Design the turning hub of a door latch. The user turns it by a folding wing, and it carries a crank pin on its inner side.

Along its axis, from outside to inside, it meets:
- the wing: a 2.5 mm plate that lies on one side of the hub and reaches round half of it, with a half-round opening 28 mm across. Two tabs, 2.8 mm wide, point inward from opposite sides and end 10 mm from the axis. The wing folds through 180° on these tabs;
- a wave spring washer, 17.4 mm inside and 24 mm outside, 1.0 mm high when fitted;
- the latch arm: 1.2 mm sheet with a 17.2 mm hole in which the hub turns;
- a 1.5 mm retaining disc, fixed to the hub's end by two 3 mm pins. These sit on opposite sides, 5.5 mm from the axis, and one of them is the crank pin's own shank. Seen from outside, the line through both is turned 7° clockwise from square to the tabs' axis, so that the shut crank rests past centre. Hub and disc together are 10 mm long, to suit the pins.

The crank pin pulls 60 N. Bare metal, touched daily; 600 a year.

Most of it is round, so I turn it from 303 stainless bar, which machines freely and needs no coating.

A 17 mm spigot turns in the arm's 17.2 mm hole. It is 2.25 mm long: 1.0 for the spring washer, 1.2 for the arm and 0.05 of play. The retaining disc then closes on the spigot and not on the arm. The head is 27 mm in diameter, 0.5 mm clear of the wing's opening when the wing lies flat. At 6.25 mm high it brings hub and disc to the pins' 10 mm.

Two notches, milled from the spigot's side, hold the wing's tabs. A tab of 2.8 × 2.5 mm measures 3.75 mm over its corners, so notches 4 mm wide and 4 mm deep let it turn over. A 4 mm cutter would leave a round end, only 3.75 mm wide at the tab's end, 10 mm from the axis, and the tab's corners would touch it. So I mill the notches with a 2.5 mm cutter, which reaches 6.25 mm down beside the spigot and leaves corners of 1.25 mm. The notch is then the full 4 mm wide at the tab's end, and still 3.83 mm when the wing slides 0.5 mm along its tabs, until its opening meets the head. At the crank's worst angle, 60 N × 5.5 mm makes 0.33 N·m, about 14 N on each tab. The pin holes go right through, and the head's outer edge is rounded by 1 mm for the fingers and for the wing, which clears it by only 0.08 mm as it folds and would catch on a sharp edge.

CAD program (build123d, mm):

```python
"""Latch hub. z points outward along its axis, from the cabinet's side, which is 10.8 below the spigot's end; the notches lie along y."""

from math import cos, radians, sin
from build123d import *

PX = (1, 0, 0)
PY = (0, 1, 0)
PZ = (0, 0, 1)
SIDES = (-1, 1)
LATCH_T = 1.5
SLEEVE_T = 1.2
HOOK_T = 1.2
LATCH_PLAY, DISC_PLAY = 0.2, 0.05
KEEPER_RISE = 2.5
HOOK_Z = KEEPER_RISE + 4.5 * HOOK_T  # underside of the sheet hook that the crank pin drives
DISC_Z = HOOK_Z + HOOK_T + LATCH_PLAY
SLEEVE_TOP = DISC_Z + LATCH_T + DISC_PLAY + SLEEVE_T
WAVE_FITTED = 1
HUB_D, SPIGOT_D, NOTCH, HUB_PIN, HUB_PIN_L = 27, 17, 4, 3, 10
HUB_Z, HUB_TOP = SLEEVE_TOP + WAVE_FITTED, DISC_Z + HUB_PIN_L
NOTCH_Y, NOTCH_R = SPIGOT_D / 2 + LATCH_PLAY, 1.25  # a notch's inner end, and its corners from a 2.5 cutter: the tabs turn over there
CRANK = 5.5
PAST_CENTRE = 7
CRANK_AT = (-CRANK * cos(radians(PAST_CENTRE)), CRANK * sin(radians(PAST_CENTRE)))
HUB_PINS = [(s * CRANK_AT[0], s * CRANK_AT[1]) for s in SIDES]


def outline(points):
    """A polygon; a third number rounds that corner."""
    with BuildSketch() as sketch:
        Polygon(*[p[:2] for p in points], align=None)
        for x, y, radius in (p for p in points if len(p) == 3):
            fillet(sketch.vertices().sort_by_distance((x, y, 0))[0], radius)
    return sketch.sketch


def prism(sketch, axis, span, mode=Mode.ADD):
    """Extrudes a sketch over a span of X (sketched in y, z), Y (in x, z) or Z (in x, y)."""
    plane, way = {"X": (Plane.YZ, PX), "Y": (Plane.XZ, PY), "Z": (Plane.XY, PZ)}[axis]
    extrude(Pos(Vector(way) * min(span)) * (plane * sketch), amount=abs(span[1] - span[0]), dir=way, mode=mode)


def turned(profile, mode=Mode.ADD):
    """Revolves an outline of (radius, z) about Z."""
    revolve(Plane.XZ * outline(profile), Axis.Z, mode=mode)


def rod(points, way, d, length, mode=Mode.ADD):
    with Locations(*[Plane(p, z_dir=way) for p in points]):
        Cylinder(d / 2, length, align=(Align.CENTER, Align.CENTER, Align.MIN), mode=mode)


def holes(points, way, d, depth):
    rod(points, way, d, depth, Mode.SUBTRACT)


def hub_holes():
    holes([(x, y, DISC_Z) for x, y in HUB_PINS], PZ, HUB_PIN, HUB_TOP)


r, spigot = HUB_D / 2, SPIGOT_D / 2
with BuildPart() as part:
    turned([(0, DISC_Z + LATCH_T), (spigot, DISC_Z + LATCH_T), (spigot, HUB_Z), (r, HUB_Z), (r, HUB_TOP, 1), (0, HUB_TOP)])
    for s in SIDES:
        notch = [(-NOTCH / 2, s * NOTCH_Y, NOTCH_R), (NOTCH / 2, s * NOTCH_Y, NOTCH_R), (NOTCH / 2, s * HUB_D), (-NOTCH / 2, s * HUB_D)]
        prism(outline(notch), "Z", (HUB_Z, HUB_Z + NOTCH), Mode.SUBTRACT)
    hub_holes()

result = part.part
```
